Left side of a button pusher's drive. Places: x across, then (y rearward, z up), mm from the housing's centre.

- Frame posts end as Ø3.2 spigots at x -3.1, 0.4 mm inside its inner face: (-7.5, -8.3), (1.7, 9.6). Another ends at x -12.8: (12.7, 2.4). Screws 1.4.
- A glass-filled pinion neck, Ø6.4, turns at (-7.5, 0), x -2.55 to -4.4, with 12 N.
- Motor, 10 × 8 flats, at (-5.76, 9.25), back to x -12.3.
- Potentiometer 9.6 square, 4.2 deep, on the pinion's axis, behind a servo board at x -13.3. Lead the board over 1.5 mm pins; it has Ø1.35 holes at (-5, -8.3) and (1.7, 7.1).
- Back the slider at y -12.625.
- Housing: a rib at x -6.3 to -7.3 seats the slider's rail at y -12.5, a roof rib at x -7.4 centres it, and a crush rib at x -3.7 bears on its top at z 15.36. Floor there z -15.5.
- The frame's battery cradle, out to x -12.8, lies behind y -2.4, its top at z 1.3 as far as y 12.6. The servo board's lead loops over it, crossing x -2.7 to -4 within y 0.5 to 8.3, z 2 to 5.5.
- Battery contact, 5 × 0.3, pushed up at y 7.6 against x -14.1; stop it at z 2.6. Its tail then passes through the main board to z 14.9.
- Main board lands at z 13.6, notched y 3.9 to 5.5, front edge y -10.9. 200,000 yearly.

The turning neck decides the material: acetal is a good greased bearing for glass-filled nylon, so the 6.5 mm bore needs no bush. One moulding, drawn along x, also seats the neighbouring parts.

An inner plate, 1.3 mm thick, carries the bore, the slider's rail and recesses for the frame's spigots. A sleeve round the motor, open above, has 0.15 mm of play. Its end and a small rib stop the potentiometer; a shelf below keeps it square while the shaft centres it.

Two 3.8 mm posts seat the servo board at x -13.3, and long screws pass through them into the frame. Beside them stand 2 mm pegs, longer than the potentiometer's 1.5 mm pins, so the board is aligned before the pins enter.

A web reaches out to a side plate at x -12.8 to -14.1. That plate carries the contact's strap and a tenon for the main board. The web's edges flare 0.5 mm, because the mould's halves shut along them.

CAD program (FreeCAD, mm):

```python
"""Motor case. Left rail, bearing of the drive pinion, seats of motor, potentiometer and servo board, and holder of the minus contact"""

import math
import FreeCAD as App
import Part
from FreeCAD import Vector

CUBE = 34.5
DRAFT = 0.5  # degrees, for the mould, which opens along x
FIT = 0.1  # between mouldings that nest
LEAD_IN = 0.3
RIB_T = 1
CASE_SCREW = 1.4
SCREW_PLAY = 0.2
RACK_MODULE = 0.5
PINION_TEETH = 18
X_AXIS, Z_AXIS = Vector(1, 0, 0), Vector(0, 0, 1)
# Places square to the shafts are vectors of y and z
OUTPUT = Vector(-7.5, 0, 0)
PINION_R = RACK_MODULE * PINION_TEETH / 2
RACK_LINE = OUTPUT.x - PINION_R
SLIDER_W, SLIDER_PLAY = 12.4, 0.125
SLIDER_BACK = RACK_LINE - 1.25 * RACK_MODULE
GUIDE_X = SLIDER_W / 2 + SLIDER_PLAY
RAIL_Y, RAIL_T, RAIL_END = SLIDER_BACK + SLIDER_PLAY, 1.1, GUIDE_X + RIB_T
STAGES = [(0.2, 10, 54, 0.4, -0.4), (0.25, 12, 44, 0.3, -0.3), (0.3, 10, 36, 0.5, -0.15), (0.4, 10, 36, 0.4, 0)]
CENTRES = [module * ((pinion + wheel) / 2 + sum(shifts)) for module, pinion, wheel, *shifts in STAGES]  # precision mouldings, held to 0.03
PIN_A = OUTPUT + App.Rotation(Z_AXIS, 39.5).multVec(Vector(CENTRES[3], 0, 0))  # carries the first and third gear
MOTOR = PIN_A + App.Rotation(Z_AXIS, 149).multVec(Vector(CENTRES[0], 0, 0))
NECK_D = 6.5
MOTOR_D, MOTOR_FLATS, MOTOR_L = 10, 8, 15
MOTOR_BOSS_L = 0.7
MOTOR_PLAY = 0.15
MOTOR_END_PLAY = 0.3  # behind its rear boss, so that the servo board seats on its posts and not on the motor
CELL = Vector(7.6, -7.8, 0)
CELL_D = 15.6
BAY_R = CELL_D / 2 + FIT
PLATE_T = 1.3
PLATE_X = 2.7
PLATE_REACH = 15.4
CASE_LOW = -14.9  # the motor case ends higher than the frame, so that the stub of its gate clears the shell's floor
SIDE_X = 12.8
SIDE_OUT = SIDE_X + PLATE_T
CRADLE_T = 1.2
SHELF_Z = CELL.y + BAY_R + CRADLE_T
BULKHEAD_Y = 12.6
FOOT_Y = -2.4
MOTOR_SCREWS = [Vector(-7.5, -8.3, 0), Vector(1.7, 9.6, 0)]
REAR_SCREW = Vector(12.7, 2.4, 0)
POST_D, SPIGOT_L, SPIGOT_PLAY = 3.3, 0.4, 0.05
WEB_Y, WEB_LOW, WEB_TOP, WEB_FLARE = 4, 7, 12, 0.5
BOARD_POST_D = 3.8
PEG_D = 1.2
PEG_L = 2
PEGS = [MOTOR_SCREWS[0] + Vector(2.5, 0, 0), MOTOR_SCREWS[1] + Vector(0, -2.5, 0)]
LEDGE_L, TENON_L, TENON_H = 1, 1.4, 1.8
STRIP_T = 0.3
STRIP_W = 5
BRIDGE_LOW, BRIDGE_HIGH, BRIDGE_T = 2.6, 5.6, 0.95
LEAF_ROOT = 1.4  # height at which the leaf bends toward the cell
BOARD_FRONT = -10.9
BOARD_Z = 13.6
SERVO_BOARD_X = PLATE_X - MOTOR_L - MOTOR_BOSS_L - MOTOR_END_PLAY
POT_W = 9.6
POT_T = 4.2
POT_SEAT = SERVO_BOARD_X + POT_T + FIT


def across(x, place):
    """The point at x over a place square to the shafts."""
    return Vector(x, place.x, place.y)


def polygon(points):
    """A closed wire through points."""
    return Part.makePolygon(points + points[:1])


def rectangle(x, y0, y1, z0, z1):
    return polygon([Vector(x, y0, z0), Vector(x, y1, z0), Vector(x, y1, z1), Vector(x, y0, z1)])


def span(x0, x1, y0, y1, z0, z1):
    """A box between limits."""
    return Part.makeBox(abs(x1 - x0), y1 - y0, z1 - z0, Vector(min(x0, x1), y0, z0))


def drafted(outline, x0, x1, draft=DRAFT):
    """A prism from x0 to x1 that narrows with the draft; outline(x, inset) draws its section."""
    inset = abs(x1 - x0) * math.tan(math.radians(draft))
    return Part.makeLoft([outline(x0, 0), outline(x1, inset)], True, True)


def drafted_span(x0, x1, y0, y1, z0, z1, draft=DRAFT):
    """A box between limits that narrows from x0 to x1."""
    return drafted(lambda x, inset: rectangle(x, y0 + inset, y1 - inset, z0 + inset, z1 - inset), x0, x1, draft)


def bore(x, place, facing, diameter, depth, lead_in=LEAD_IN, draft=0.0):
    """The room of a hole with a chamfered mouth, in a face at x that looks toward +x (1) or -x (-1); with draft it has its diameter at the bottom."""
    r = diameter / 2
    mouth = r + (depth - lead_in) * math.tan(math.radians(draft))
    section = [(0, 0), (0, -depth), (r, -depth), (mouth, -lead_in), (mouth + lead_in, 0)]
    points = [Vector(x + facing * h, place.x + radius, place.y) for radius, h in section]
    return Part.Face(polygon(points)).revolve(across(x, place), X_AXIS, 360)


def motor_block(x0, x1, play, top=CUBE, draft=DRAFT):
    """The motor's outline with play, from x0 back to x1 and no higher than top."""
    r, flat = (MOTOR_D + play) / 2, (MOTOR_FLATS + play) / 2
    inset = (x0 - x1) * math.tan(math.radians(draft))
    barrel = Part.makeCone(r, r - inset, x0 - x1, across(x0, MOTOR), -X_AXIS)
    return barrel.common(drafted_span(x0, x1, MOTOR.x - MOTOR_D, MOTOR.x + MOTOR_D,
                                      MOTOR.y - flat, min(MOTOR.y + flat, top), draft))


def rail_section(x, inset=0):
    y0, y1 = RAIL_Y + inset, RAIL_Y + RAIL_T - inset
    z0, z1 = CASE_LOW + inset, PLATE_REACH - inset
    leg = LEAD_IN - (2 - math.sqrt(2)) * inset
    return polygon([Vector(x, y1, z0), Vector(x, y1, z1), Vector(x, y0 + leg, z1),
                    Vector(x, y0, z1 - leg), Vector(x, y0, z0 + leg), Vector(x, y0 + leg, z0)])


def contact_bridge(side):
    """The strap on a side plate that the contact is pushed up through, until its shoulders stop under it."""
    bridge = span(side * SIDE_OUT, side * (SIDE_OUT + STRIP_T + 0.05 + BRIDGE_T),
                  WEB_Y, 2 * CELL.x - WEB_Y, BRIDGE_LOW, BRIDGE_HIGH)
    return bridge.cut(contact_channel(side))


def contact_channel(side):
    """The contact's way behind the strap, open through the plate so that the mould reaches it."""
    half = (STRIP_W + FIT) / 2
    section = [(CELL.x - half, BRIDGE_HIGH), (CELL.x - half, BRIDGE_LOW + LEAD_IN), (CELL.x - half - LEAD_IN, BRIDGE_LOW),
               (CELL.x + half + LEAD_IN, BRIDGE_LOW), (CELL.x + half, BRIDGE_LOW + LEAD_IN), (CELL.x + half, BRIDGE_HIGH)]
    face = Part.Face(polygon([Vector(side * SIDE_X, y, z) for y, z in section]))
    channel = face.extrude(Vector(side * (PLATE_T + STRIP_T + 0.05), 0, 0))
    return channel.fuse(mouth_bevel(side * (SIDE_OUT + STRIP_T + 0.05), BRIDGE_LOW, side))


def mouth_bevel(x, z, way):
    """A lead-in for the contact's thickness, off a lower edge at x and z; way is the side on which the plastic lies."""
    y = CELL.x - (STRIP_W + FIT) / 2
    face = Part.Face(polygon([Vector(x, y, z), Vector(x + way * LEAD_IN, y, z), Vector(x, y, z + 2 * LEAD_IN)]))
    return face.extrude(Vector(0, STRIP_W + FIT, 0))


def board_tenon(side):
    """A tenon on a side plate. It stands taller than the contact's tail, so it has placed the main board before the tail enters."""
    top = BOARD_Z + TENON_H
    sections = []
    for z, inset in ((BOARD_Z, 0), (top - 0.4, 0), (top, LEAD_IN)):
        inner, outer = side * (SIDE_X + inset), side * SIDE_OUT
        y0, y1 = WEB_Y + inset, WEB_Y + TENON_L - inset
        sections.append(polygon([Vector(outer, y0, z), Vector(inner + side * 0.25, y0, z), Vector(inner, y0 + 0.25, z),
                                 Vector(inner, y1 - 0.25, z), Vector(inner + side * 0.25, y1, z), Vector(outer, y1, z)]))
    return Part.makeLoft(sections, True, True)


def side_plate():
    """The side plate, above the cell."""
    y1 = BULKHEAD_Y + CRADLE_T
    plate = span(-SIDE_X, -SIDE_OUT, WEB_Y, y1, LEAF_ROOT, BOARD_Z)
    corner = [e for e in plate.Edges if e.CenterOfMass.y > y1 - 0.01 and e.CenterOfMass.z > BOARD_Z - 0.01]
    plate = plate.makeFillet(2, corner)
    return plate.fuse(Part.makeCylinder(1.8, PLATE_T, across(-SIDE_OUT, REAR_SCREW), X_AXIS))


def circle(x, place, r):
    return Part.Wire(Part.Circle(across(x, place), X_AXIS, r).toShape())


def slot(x, start, end, r):
    """A slot's outline around the line between two places."""
    along = (end - start).normalize() * r
    aside = Vector(-along.y, along.x, 0)
    a, b, c, d = [across(x, p) for p in (start + aside, end + aside, end - aside, start - aside)]
    return Part.Wire([Part.LineSegment(a, b).toShape(), Part.Arc(b, across(x, end + along), c).toShape(),
                      Part.LineSegment(c, d).toShape(), Part.Arc(d, across(x, start - along), a).toShape()])


def board_posts(x0, x1, draft=DRAFT):
    """The servo board's two posts, each with a rib that carries a peg."""
    posts = []
    for screw, peg in zip(MOTOR_SCREWS, PEGS):
        posts.append(drafted(lambda x, inset: circle(x, screw, BOARD_POST_D / 2 - inset), x0, x1, draft))
        posts.append(drafted(lambda x, inset: slot(x, screw, peg, (PEG_D + 0.6) / 2 - inset), x0, x1, draft))
    return posts


left, shelf = -PLATE_X - PLATE_T, OUTPUT.y - POT_W / 2 - FIT / 2

plate = span(-PLATE_X, left, RAIL_Y + RAIL_T, FOOT_Y - 2 * FIT, CASE_LOW, WEB_TOP)
plate = plate.fuse(span(-PLATE_X, left, FOOT_Y - 2 * FIT, WEB_Y + CRADLE_T, SHELF_Z, WEB_TOP))
plate = plate.cut(span(-PLATE_X, left, 0, CUBE, 0, WEB_LOW))
parts = [
    # The front corner of the plate, on which the main board's edge lies
    span(-PLATE_X, left, RAIL_Y + RAIL_T, BOARD_FRONT + LEDGE_L, MOTOR.y, BOARD_Z),
    drafted(rail_section, -PLATE_X, left, 0),
]
parts += board_posts(-PLATE_X, left, 0)
parts.append(drafted(rail_section, left, -RAIL_END))

parts.append(motor_block(left, POT_SEAT, 2.3, WEB_TOP))
# The potentiometer stops on the end of the motor's sleeve and on this rib
parts.append(drafted_span(left, POT_SEAT, OUTPUT.x - 0.5, OUTPUT.x + 0.5, shelf - 0.5, shelf + 1.2))

parts += board_posts(left, SERVO_BOARD_X)
parts.append(drafted_span(left, SERVO_BOARD_X, MOTOR_SCREWS[1].x, WEB_Y + FIT, MOTOR_SCREWS[1].y - 0.6, MOTOR_SCREWS[1].y + 0.6))
# A shelf, tied to the lower post, keeps the potentiometer square
pot_shelf = drafted_span(left, SERVO_BOARD_X, RAIL_Y + RAIL_T / 2, OUTPUT.x + POT_W / 2 - 0.5, shelf - 1.1, shelf)
rim = [e for e in pot_shelf.Edges if e.CenterOfMass.x < SERVO_BOARD_X + 0.01 and e.CenterOfMass.z > shelf - 0.2]
parts.append(pot_shelf.makeChamfer(LEAD_IN, rim))
parts.append(drafted_span(left, SERVO_BOARD_X, OUTPUT.x - 1.2, OUTPUT.x + 1.2, MOTOR_SCREWS[0].y, shelf - 0.5))

# The pegs are longer than the motor's tags and the potentiometer's pins, and lead the board on to them
for peg in PEGS:
    parts.append(Part.makeCylinder(PEG_D / 2, PEG_L - LEAD_IN, across(SERVO_BOARD_X, peg), -X_AXIS))
    parts.append(Part.makeCone(PEG_D / 2, PEG_D / 2 - LEAD_IN, LEAD_IN, across(SERVO_BOARD_X - PEG_L + LEAD_IN, peg), -X_AXIS))

# A web carries the side plate; its edges flare, since the mould's halves shut on each other along them
web = [rectangle(x, WEB_Y - FIT + lean, WEB_Y + CRADLE_T + lean, WEB_LOW - flare, WEB_TOP + flare)
       for x, lean, flare in ((left, 0, 0), (-SIDE_X, FIT, WEB_FLARE))]
parts.append(Part.makeLoft(web, True, True))
parts.append(side_plate().cut(contact_channel(-1)))
parts.append(contact_bridge(-1))
parts.append(board_tenon(-1))
case = plate.multiFuse(parts).removeSplitter()

case = case.cut(mouth_bevel(-SIDE_OUT, BRIDGE_HIGH, 1))
case = case.cut(motor_block(-PLATE_X, POT_SEAT, MOTOR_PLAY, draft=-DRAFT))
case = case.cut(bore(-PLATE_X, OUTPUT, 1, NECK_D, PLATE_T, 0.2))
for screw in MOTOR_SCREWS:
    case = case.cut(bore(-PLATE_X, screw, 1, POST_D - 0.1 + SPIGOT_PLAY, SPIGOT_L, 0.15))
    case = case.cut(bore(SERVO_BOARD_X, screw, -1, CASE_SCREW + FIT, -PLATE_X - SERVO_BOARD_X, 0.15, DRAFT))
case = case.cut(Part.makeCylinder((CASE_SCREW + SCREW_PLAY) / 2, PLATE_T, across(-SIDE_OUT, REAR_SCREW), X_AXIS))

result = case.removeSplitter()
Part.show(result)
```
